The front roller of a pool cleaner runs on the pool's floor, stirs up leaves and meets the wall first. Design its soft body.

It sits on a 6 mm stainless shaft, 190 mm long, and turns with it. The shaft's ends run in two arms whose inner faces are 156 mm apart, equally spaced from the middle. The axis is 26 mm above the floor, and a cross tube passes over the roller at 27.5 mm from the axis. The floor drags it round at roughly 1.2 turns a second. It must be gentle to a vinyl liner, and take knocks of about 55 N in chlorinated water and sun. 30,000 a year.

The height of the axis fixes the radius at 26 mm, which also leaves 1.5 mm under the tube. At 154 mm long it clears each arm by 1 mm.

A solid rubber drum would be heavy and would roll over leaves. I use ten fins, 17 mm high, on an 18 mm hub. They taper from about 2.5 mm at the root to 1.5 mm at the tip, so they bend against the wall and have draft in the mould. A two-part mould would trap the fins beside its parting line, so the mould needs ten slides, one for each gap. TPE is moulded directly onto the shaft, which saves an assembly step and fixes the hub along its whole length.

Straight fins would drop the nose from one to the next. These twist by 28° from end to end, against a spacing of 36°, so the contact runs along one fin and the next takes over soon after. The twist turns a gap's ends by 14° from its middle, and each side of the gap opens by 19.6°, so a slide still draws straight out with over 5° to spare. The fins' ends slope back toward the tips, away from the arms.

CAD program (build123d, mm):

```python
"""Roller."""

import math
from functools import cache
from build123d import *

CUT = Mode.SUBTRACT
SIDES = (-1, 1)
ROLLER_R = 26
ROLLER_HALF = 77
ROLLER_FINS = 10
ROLLER_TWIST = 28
ROLLER_SHAFT_D = 6


def slope(degrees):
    return math.tan(math.radians(degrees))


def peg(d, z0, z1, x=0, y=0, draft=0.6):
    """A round boss or core pin, d across at z0, that narrows toward z1."""
    plane = Plane((x, y, z0), z_dir=(0, 0, z1 - z0))
    tip = d / 2 - abs(z1 - z0) * slope(draft)
    return Solid.make_cone(d / 2, tip, abs(z1 - z0), plane) if draft else Solid.make_cylinder(d / 2, abs(z1 - z0), plane)


def ring(points, r=0):
    """A closed outline through points, with round corners."""
    wire = Wire.make_polygon(points)
    return wire.fillet_2d(r, wire.vertices()) if r else wire


def round_corner(wire, at, radius):
    return wire.fillet_2d(radius, wire.vertices().sort_by_distance(at)[:1])


def turned(points):
    """A solid of revolution about z from its (r, z) outline; a third number rounds that corner."""
    wire = ring([(r, 0, z) for r, z, *_ in points])
    for r, z, radius in (point for point in points if len(point) == 3):
        wire = round_corner(wire, (r, 0, z), radius)
    return Solid.revolve(Face(wire), 360, Axis.Z)


def polar(r, degrees):
    return r * math.cos(math.radians(degrees)), r * math.sin(math.radians(degrees))


@cache
def make_roller():
    """Twisted soft fins on a hub, moulded on the shaft; its axis is z."""
    hub, step = 9, 360 / ROLLER_FINS
    def star(z):
        turn = ROLLER_TWIST * z / (2 * ROLLER_HALF)
        corners = [(hub, -8), (ROLLER_R, -1.7), (ROLLER_R, 1.7), (hub, 8)]
        return ring([(*polar(r, turn + k * step + a), z) for k in range(ROLLER_FINS) for r, a in corners])
    with BuildPart() as roller:
        add(Solid.make_loft([star(ROLLER_HALF * k / 2) for k in range(-2, 3)]))
        for s in SIDES:
            add(turned([(12, s * (ROLLER_HALF + 0.5)), (28, s * (ROLLER_HALF - 4)), (28, s * (ROLLER_HALF + 0.5))]), mode=CUT)
        add(peg(ROLLER_SHAFT_D, -90, 90, draft=0), mode=CUT)
    return roller.part


result = make_roller()
```
